Two shafts in each foot drive of a toy robot need a 4 to 1 step, and one compound gear should serve both. It turns on a fixed 1.5 mm steel pin between supports 9.4 mm apart. All toothing is module 0.5, 20°. Measured from the gear's outer face, its large toothing is driven somewhere within the first 4.3 mm, by a 10-tooth pinion at 10.5 mm centres or an 8-tooth one at 10.0 mm, both shifted +0.45. Its small toothing drives a 32-tooth wheel shifted −0.45, at 10.0 mm centres and 4.7 to 7.2 mm from the face, or at 9.92 mm and 5.25 to 8.25 mm. The faster shaft runs at about 2,300 rpm. The heaviest tooth load is 5.4 N running and 14 N at stall. Yearly need: 400,000.

One gear for two places halves the tooling, so the small toothing must reach both mating wheels. I leave 6.5 mm of it exposed, from 2.5 to 9.0 mm, which covers both bands and leaves 0.4 mm of end play.

The centres give 32 teeth on the wheel, 2.5 mm wide, and 8 on the pinion. Eight teeth would be undercut, so the pinion is shifted +0.45 and the wheel −0.45, which keeps the centres standard. The shift also leaves 0.79 mm of wall between tooth root and bore.

Acetal runs well on steel and moulds without finishing. With a form factor of 0.3, the pinion sees 5.4/(3 × 0.5 × 0.3) = 12 MPa running and 31 MPa at stall, which is acceptable for short stalls. The 1.62 mm bore leaves 0.12 mm on the pin. Both toothings lie in the same mould half, in two wire-cut inserts that share one round seat, so they stay concentric, and the sprue sits on the flat face, clear of the teeth.

The part in FreeCAD (millimetres):

```python
"""Spur gear. Its outer face, from which the brief measures, lies at Z = 5.6; the small toothing points to -Z and ends at Z = -3.4."""

import math
import FreeCAD as App
import Part
from FreeCAD import Vector

MODULE = 0.5
PRESSURE_ANGLE = 20
BACKLASH = 0.06
SHIFT = 0.45
PINION = 8
SPUR = 32
MOTOR_PINION = 10
GEAR_BORE = 1.62
SPUR_W = 2.5
STACK_TOP = 5.6
STACK_LOW = -3.4
CASE_H = 8


def polar(radius, angle):
    return Vector(radius * math.cos(math.radians(angle)), radius * math.sin(math.radians(angle)), 0)


def tip_radius(teeth, shift):
    return MODULE * (teeth / 2 + 1 + shift) - 0.1 * (teeth <= MOTOR_PINION)


def toothed(teeth, shift):
    """The face of an involute gear, with a tooth on +X."""
    alpha = math.radians(PRESSURE_ANGLE)
    base, root, tip = MODULE * teeth / 2 * math.cos(alpha), MODULE * (teeth / 2 - 1.25 + shift), tip_radius(teeth, shift)
    involute = lambda a: math.tan(a) - a
    half = lambda r: math.degrees((math.pi / 2 + 2 * shift * math.tan(alpha) - BACKLASH / MODULE) / teeth + involute(alpha) - involute(math.acos(min(base / r, 1))))
    radii, edges = [root, (root + 2 * tip) / 3 - 0.25, tip], []
    for k in range(teeth):
        rise, fall, following = ([polar(r, 360 * (k + step) / teeth + way * half(r)) for r in radii] for step, way in ((0, -1), (0, 1), (1, -1)))
        edges += [
            Part.Arc(*rise).toShape(),
            Part.LineSegment(rise[-1], fall[-1]).toShape(),
            Part.Arc(*fall[::-1]).toShape(),
            Part.LineSegment(fall[0], following[0]).toShape(),
        ]
    return Part.Face(Part.Wire(edges))


def make_spur_gear():
    spur = toothed(SPUR, -SHIFT).extrude(Vector(0, 0, SPUR_W))
    spur.translate(Vector(0, 0, STACK_TOP - SPUR_W))
    pinion = toothed(PINION, SHIFT).extrude(Vector(0, 0, STACK_TOP - STACK_LOW - 1))
    pinion.translate(Vector(0, 0, STACK_LOW))
    bore = Part.makeCylinder(GEAR_BORE / 2, 2 * CASE_H, Vector(0, 0, -CASE_H))
    return spur.fuse(pinion).cut(bore).removeSplitter()


result = make_spur_gear()
Part.show(result)
```
